The left hip of a small biped has a pitch servo (output to the left, x) and a roll servo behind it (output to the rear, y), with their axes crossing at the datum. This part joins them; one is needed a year. Both cases are 41 × 20 mm, reach 27 mm behind their lugs, and hang with the output 10.9 mm from the top end. The lugs' undersides lie at x = 11.5 and y = 37.3 mm, with M3 holes at heights 14.4 and −33.6 mm, ±5 mm across. Opposite each output a pivot with a 4.2 mm shank sits on the same axis. Forks turn round the unit, with inner faces at x = −20 and 26.2 mm and at y = −14.3 and 52 mm. Stall torque is 2 N m in roll and 1.3 N m in pitch.

I let the servo cases do part of the work. The bracket wraps both ends of both cases and takes all eight lugs, so the cases close it into a box and the torque passes along its two end walls. It is one piece of 1.2 mm 5052 aluminium, laser-cut and folded. The end walls are L-shaped, with limbs at least 17 mm wide and a 5 mm radius in the inner corner. The lower wall has a long upturned lip that stiffens its edge. A side wall carries the pitch pivot, and a flange folded across the front carries the roll pivot. Their outer faces, at x = −17.2 and y = −11.5 mm, stay 2.8 mm inside the forks. I estimate 167 MPa at the 2 N m stall, against a yield of about 190 MPa; that margin is small and needs a test.

CAD program (OpenSCAD, mm):

```openscad
// Cross bracket A. Left hip.

$fn = 96;
eps = 0.01;

T = 1.2;  // all brackets and covers
BEND = 1.2;  // inside radius
LIGHT = 8;  // lightening holes
M3_CLEAR = 3.4;
CASE_L = 41;
CASE_W = 20;
SHAFT_OFF = 9.6;  // output from the middle of the case
CASE_DOWN = 27;
LUG_PITCH = [48, 10];
NEAR = CASE_L / 2 - SHAFT_OFF;
FAR = -CASE_L / 2 - SHAFT_OFF;
LUG_HOLES = [for (i = [-1, 1], j = [-1, 1]) [-SHAFT_OFF + i * LUG_PITCH[0] / 2, j * LUG_PITCH[1] / 2]];
PLAY = 0.3;  // between a case and its neighbour
LIP_PLAY = 0.5;  // the cut edges under a case's lugs
PIVOT_D = 4.2;
HOLDER_HALF = 29.5;  // from the middle of the case to the outside of an end wall
LEG_FLOOR = CASE_DOWN + 0.5;
HOLDER_NEAR = HOLDER_HALF - SHAFT_OFF;
HOLDER_END = HOLDER_HALF + SHAFT_OFF;
CROSS_IN = CASE_W / 2 + PLAY;
PITCH_LUG = CROSS_IN + T;
ROLL_LUG = CROSS_IN + CASE_DOWN;
CROSS_W = 17;  // the walls' width
CROSS_RIB_END = 32;  // the end of the long lip
CROSS_FLANGE = [8, -32];  // top and bottom of the front flange
ROUND = 5;  // corners of the walls and the front flange

near = HOLDER_NEAR;
far = -HOLDER_END;
back = PITCH_LUG - LEG_FLOOR - T;
near_lip = NEAR + LIP_PLAY;
far_lip = FAR - LIP_PLAY;
half = CROSS_W / 2;
end = CROSS_FLANGE[0];
low = CROSS_FLANGE[1];

// Sketch plane in y and z.
module at_x(x) {
    translate([x, 0, 0]) rotate([90, 0, 90]) children();
}

// Sketch plane in x and z; it faces -y.
module at_y(y) {
    translate([0, y, 0]) rotate([90, 0, 0]) children();
}

function unit(v) = v / norm(v);
function left(v) = [-v[1], v[0]];

// Arc of a left turn; the inside and outside of a bend share their centre.
function bend(before, corner, r) =
    let (run = unit(corner - before),
         centre = corner + (left(run) - run) * (BEND + T),
         steps = $fn / 4)
    [for (i = [0:steps]) let (a = 90 * i / steps) centre + r * (run * sin(a) - left(run) * cos(a))];

function bends(corners, r) =
    [for (i = [1:len(corners) - 2]) each bend(corners[i - 1], corners[i], r)];

// Section of folded sheet. Its outside runs through the corners, turning left at each.
module folded(corners) {
    n = len(corners) - 1;
    inside = bends(corners, BEND);
    polygon([
        corners[0],
        each bends(corners, BEND + T),
        corners[n],
        corners[n] + left(unit(corners[n] - corners[n - 1])) * T,
        each [for (i = [len(inside) - 1:-1:0]) inside[i]],
        corners[0] + left(unit(corners[1] - corners[0])) * T
    ]);
}

// Round holes of one size, through one sheet.
module holes(d, centres) {
    for (c = centres)
        translate([c[0], c[1], -eps]) cylinder(d = d, h = T + 2 * eps);
}

// Fillet in the inner corner between the pitch and roll walls.
module corner_web() {
    translate([-half, half]) difference() {
        translate([-ROUND, -1]) square(ROUND + 1);
        translate([-ROUND, ROUND]) circle(ROUND);
    }
}

module front_flange() {
    intersection() {
        translate([0, 0, low - 1]) linear_extrude(end - low + 2)
            folded([[back, 0], [back, -CROSS_IN - T], [end, -CROSS_IN - T]]);
        at_y(1) linear_extrude(CROSS_IN + T + 2) hull() {
            translate([back - 1, low]) square([1, end - low]);
            for (z = [low + ROUND, end - ROUND])
                translate([end - ROUND, z]) circle(ROUND);
        }
    }
}

lugs = [for (h = LUG_HOLES) [h[1], h[0]]];

difference() {
    union() {
        at_y(0) linear_extrude(CROSS_W, center = true)
            folded([[PITCH_LUG, near_lip], [PITCH_LUG, near], [back, near],
                    [back, far], [PITCH_LUG, far], [PITCH_LUG, far_lip]]);
        at_x(0) linear_extrude(CROSS_W, center = true) {
            folded([[0, far], [ROLL_LUG, far], [ROLL_LUG, far_lip]]);
            folded([[ROLL_LUG, near_lip], [ROLL_LUG, near], [0, near]]);
        }
        for (z = [far, near - T])
            translate([0, 0, z]) linear_extrude(T) corner_web();
        at_y(CROSS_RIB_END) linear_extrude(CROSS_RIB_END)
            folded([[0, far], [PITCH_LUG, far], [PITCH_LUG, far_lip]]);
        front_flange();
    }
    at_x(PITCH_LUG - T) holes(M3_CLEAR, lugs);
    at_y(ROLL_LUG) holes(M3_CLEAR, lugs);
    at_x(back) {
        holes(PIVOT_D, [[0, 0]]);
        holes(LIGHT, [for (z = [12, 23]) [0, -z]]);
    }
    at_y(-CROSS_IN) {
        holes(PIVOT_D, [[0, 0]]);
        holes(LIGHT, [for (z = [12, 23]) [0, -z]]);
    }
}
```
